- The motor pinion of a robot's base drive. All distances run from the shoulder of the motor's shaft.
- Shaft: 16 mm, ends at 19 mm, with a 5 mm DIN 6885 key and an M5 thread in its end.
- Wheel it drives: 74 teeth, module 1.5, 20°, axis 72 mm away, lying between 12 and 26 mm.
- It runs in a 42 mm bore; the reducer's face stands at 30 mm.
- 11 N m at peak, reversing, at up to 3,100 rpm, in grease.
- It must not work loose or move along the shaft.
- Yearly need: 400.

With 72 mm between centres the pair has 96 teeth, so the pinion gets 22. Its tips measure 36 mm and clear the bore by 3 mm. The teeth run from 10 to 27 mm, which covers the wheel with 2 mm and 1 mm over, and stays 3 mm off the reducer.

It is turned from 16MnCr5, broached for the key, hobbed and case-hardened, and the bore is ground last. The hub behind the teeth is 26 mm across, below the 29 mm root circle, so the hob runs out over it freely.

The key takes the torque, 11 / 0.008 = 1.4 kN. For the axial hold, the bore is 19.2 mm long, 0.2 more than the shaft. A washer under the M5 end screw therefore clamps the pinion against the shoulder and doesn't bottom on the shaft. The screw goes in with medium thread locker, so that the reversing torque doesn't work it loose. Washer and head sit in a 22 mm recess in the end, so nothing sticks out toward the reducer.

The model, in CadQuery:

```python
"""J1 pinion."""

import math
import cadquery as cq

J1_SERVO_SHAFT, J1_SERVO_REACH, J1_SERVO_KEY = 16, 24, 5
MOTOR_SHOULDER = 5
J1_MODULE = 1.5
J1_PINION_TEETH = 22
J1_BACKLASH = 0.1
J1_PINION_L, J1_PINION_FACE, J1_PINION_HUB = 27, 17, 26


def turned(profile):
    """A solid of revolution about z from its half section (r, z)."""
    return cq.Workplane("XZ").polyline(profile).close().revolve(360, (0, 0, 0), (0, 1, 0))


def chamfered(profile, size=0.5):
    """A half section with its outside corners broken; the section runs anticlockwise."""
    out = []
    for before, point, after in zip(profile[-1:] + profile[:-1], profile, profile[1:] + profile[:1]):
        (ax, ay), (bx, by) = [(q[0] - p[0], q[1] - p[1]) for p, q in ((before, point), (point, after))]
        a, b = math.hypot(ax, ay), math.hypot(bx, by)
        if ax * by - ay * bx > 0.99 * a * b and point[0] > 0 and min(a, b) > 2.4 * size:
            out.append((point[0] - ax / a * size, point[1] - ay / a * size))
            out.append((point[0] + bx / b * size, point[1] + by / b * size))
        else:
            out.append(point)
    return out


def tip_r(module, teeth, shift=0):
    return module * (teeth / 2 + 1 + shift)


J1_PINION_R = tip_r(J1_MODULE, J1_PINION_TEETH)
J1_PINION_WEB, J1_WASHER_D = J1_SERVO_REACH - MOTOR_SHOULDER + 0.2, 20
J1_PINION = chamfered([
    (J1_SERVO_SHAFT / 2, 0),
    (J1_PINION_HUB / 2, 0),
    (J1_PINION_HUB / 2, J1_PINION_L - J1_PINION_FACE),
    (J1_PINION_R, J1_PINION_L - J1_PINION_FACE),
    (J1_PINION_R, J1_PINION_L),
    (J1_WASHER_D / 2 + 1, J1_PINION_L),
    (J1_WASHER_D / 2 + 1, J1_PINION_WEB),
    (J1_SERVO_SHAFT / 2, J1_PINION_WEB),
])
J1_KEYWAY = J1_SERVO_SHAFT / 2 + 2.3  # DIN 6885, from the axis


def involute_gaps(module, teeth, shift, backlash):
    """The points of one tooth gap of a 20 degree gear, about x, from the root to beyond the tips."""
    pitch, pressure = module * teeth / 2, math.radians(20)
    base, root, tip = pitch * math.cos(pressure), pitch - module * (1.25 - shift), pitch + module * (1.15 + shift)
    half = (math.pi * module / 2 - 2 * shift * module * math.tan(pressure) + backlash) / (2 * pitch) - (math.tan(pressure) - pressure)
    first, last = (math.tan(math.acos(base / r)) for r in (max(base, root + 0.2 * module), tip))
    flank = [(base * math.hypot(1, roll), half + roll - math.atan(roll)) for roll in (first + (last - first) * k / 4 for k in range(5))]
    return [(r * math.cos(a), r * math.sin(a)) for r, a in [(root, 0.85 * flank[0][1]), *flank]]


def cut_teeth(body, module, teeth, z0, z1, shift=0.0, backlash=J1_BACKLASH):
    """Hobs the body, with a tooth on x."""
    upper = involute_gaps(module, teeth, shift, backlash)
    lower = [(x, -y) for x, y in upper]
    gap = (
        cq.Workplane("XY", origin=(0, 0, z0))
        .moveTo(*lower[0])
        .lineTo(*upper[0])
        .lineTo(*upper[1])
        .threePointArc(upper[2], upper[3])
        .threePointArc(upper[4], upper[5])
        .threePointArc((math.hypot(*upper[5]), 0), lower[5])
        .threePointArc(lower[4], lower[3])
        .threePointArc(lower[2], lower[1])
        .close()
        .extrude(z1 - z0)
    )
    for k in range(teeth):
        body = body.cut(gap.rotate((0, 0, 0), (0, 0, 1), 360 * (k + 0.5) / teeth))
    return body


keyway = cq.Workplane("XY").box(J1_KEYWAY, J1_SERVO_KEY, J1_PINION_L, centered=(False, True, False))
pinion = turned(J1_PINION).cut(keyway)
pinion = cut_teeth(pinion, J1_MODULE, J1_PINION_TEETH, J1_PINION_L - J1_PINION_FACE, J1_PINION_L)

result = pinion
```
